A worm drives this wheel through steel balls, which roll in the worm's groove and spin in the wheel. Heights are from the balls' plane.
- Balls: 24 of 11 mm, centres at radius 64, put in from outside. A magnet of 5 × 3 mm holds each one when it is out of the worm, without touching it.
- Worm: its body comes to 65 mm from the wheel's axis.
- Shaft: a 55 mm tail below, a shoulder at 10, then an 89.998 mm seat. Ten M8 threads and two 8 mm dowel holes are evenly spaced on 73 mm.
- Bearing on that seat: its inner ring starts at 34 and must be nipped by 0.02 mm. Wheel and shaft are ground to their gauged bearing, and the three stay a set.
- Clamp discs: a stack with 90 mm spacers, from −34.45 down, held by the same screws.
- Casting: 142 mm bore up to 14, then 118 mm.
- Torque: 115 Nm through two or three balls; 700 Nm from the clamp.
- Oil bath. 600 a year.

Drive, clamp and bearing meet in this wheel, so it is one piece. I turn it from 31CrMoV9, mill the pockets on five axes and nitride it to 62 HRC. There is no quench, so the pockets keep their places. Bore and end faces are ground last, to the gauged bearing of the set, as the tolerance on its width alone can exceed the 0.02 mm nip.

The rim is 127 mm across, 0.5 mm short of the balls' centres in radius. Each pocket is thus less than half a ball deep, and the ball drops in from outside. The pocket is a pointed arch that touches the ball 65 degrees from its bottom, clear of root and lip. The drive's 115 / 0.064 = 1.8 kN thus stays off the edges. A 5.1 mm hole below sets the magnet 0.15 mm under the ball.

A 90 mm drum runs down to the clamp discs, and the screws pass through it, so 700 Nm goes straight to the shaft. Upward, a hub with a 5 mm wall is 24.02 mm long from the shoulder. The space is 24 mm, and the difference nips the bearing.

CAD program (build123d, mm):

```python
"""Ball wheel. Its hub nips the bearing's inner ring as its web meets the shaft's shoulder."""

from math import cos, radians, sin
from build123d import *

CLEAR = {5: 5.5, 6: 6.6, 8: 9, 10: 11}
PIN_D = 8
PACK_FRONT = -34
BEARING_Z = 34
WHEEL_BORE = 55.5
BEARING_BORE = 90
NOSE_D = 100
WHEEL_SEAT = 10
NIP = 0.02
WHEEL_END = BEARING_Z + NIP
BALLS = 24
BALL_D = 11
BALL_R = 64
RIM_D = 127
RIM_W = 18
ARCH_R = 0.53 * BALL_D
POCKET_CONTACT = 65
MAGNET_D = 5
MAGNET_R = 55.35
ROTORS = 10
DISC_T = 0.4
SPACER_T = 0.5
DRUM_D = 90
DISC_PITCH = DISC_T + SPACER_T
DISC_GAP = (SPACER_T - DISC_T) / 2
FIXED_Z = [PACK_FRONT - DISC_T - DISC_PITCH * i for i in range(ROTORS + 1)]
DRUM_END = FIXED_Z[0] - DISC_GAP


def polar(r, angle):
    return r * cos(radians(angle)), r * sin(radians(angle))


def circle_of(d, count, start=0):
    return [polar(d / 2, start + 360 * i / count) for i in range(count)]


WHEEL_HOLES = circle_of(73, 12)
WHEEL_PINS, WHEEL_SCREWS = WHEEL_HOLES[::6], WHEEL_HOLES[1:6] + WHEEL_HOLES[7:]
POCKETS = [Rot(Z=360 * i / BALLS) * Rot(Y=90) for i in range(BALLS)]
UP, DOWN = [(Align.CENTER, Align.CENTER, end) for end in (Align.MIN, Align.MAX)]


def section(*corners):
    """Half section of a turned piece; each corner is (diameter, z) or (diameter, z, chamfer)."""
    with BuildSketch() as half:
        Polygon(*[(d / 2, z) for d, z, *_ in corners], align=None)
        for d, z, size in [c for c in corners if len(c) == 3]:
            chamfer(half.vertices().sort_by_distance((d / 2, z))[0], size)
    return Plane.XZ * half.face()


def at(points, z=0, frame=Pos()):
    return [frame * Pos(x, y, z) for x, y in points]


def drill(places, d, depth):
    with Locations(*places):
        Cylinder(d / 2, depth, align=DOWN, mode=Mode.SUBTRACT)


def arch(d, contact):
    """One flank of a pointed arch about a ball at the origin: its root on the x axis, where the ball touches, and its end."""
    x, y = polar(d / 2 - ARCH_R, contact)
    return (x + (ARCH_R**2 - y**2) ** 0.5, 0), polar(d / 2, contact), (0, y + (ARCH_R**2 - x**2) ** 0.5)


def ball_seat():
    flank = [(r, -depth) for depth, r in arch(BALL_D, POCKET_CONTACT)]
    with BuildPart() as seat:
        with BuildSketch(Plane.XZ):
            with BuildLine():
                ThreePointArc(*flank)
                Polyline(flank[2], (0, 0), flank[0])
            make_face()
        revolve()
        Cylinder(MAGNET_D / 2 + 0.05, BALL_R - MAGNET_R, align=DOWN)
    return seat.part


half, seat = RIM_W / 2, ball_seat()
with BuildPart() as wheel:
    revolve(section((WHEEL_BORE, DRUM_END, 0.5), (DRUM_D, DRUM_END, 0.5), (DRUM_D, -half), (RIM_D, -half, 1), (RIM_D, half, 1), (NOSE_D, half),
                    (NOSE_D, WHEEL_END, 0.5), (BEARING_BORE, WHEEL_END, 0.5), (BEARING_BORE, WHEEL_SEAT), (WHEEL_BORE, WHEEL_SEAT, 1)))
    with Locations(*[pocket * Pos(Z=BALL_R) for pocket in POCKETS]):
        add(seat, mode=Mode.SUBTRACT)
    drill(at(WHEEL_SCREWS, WHEEL_SEAT), CLEAR[8], WHEEL_SEAT - DRUM_END)
    drill(at(WHEEL_PINS, WHEEL_SEAT), PIN_D, WHEEL_SEAT - DRUM_END)

result = wheel.part
```
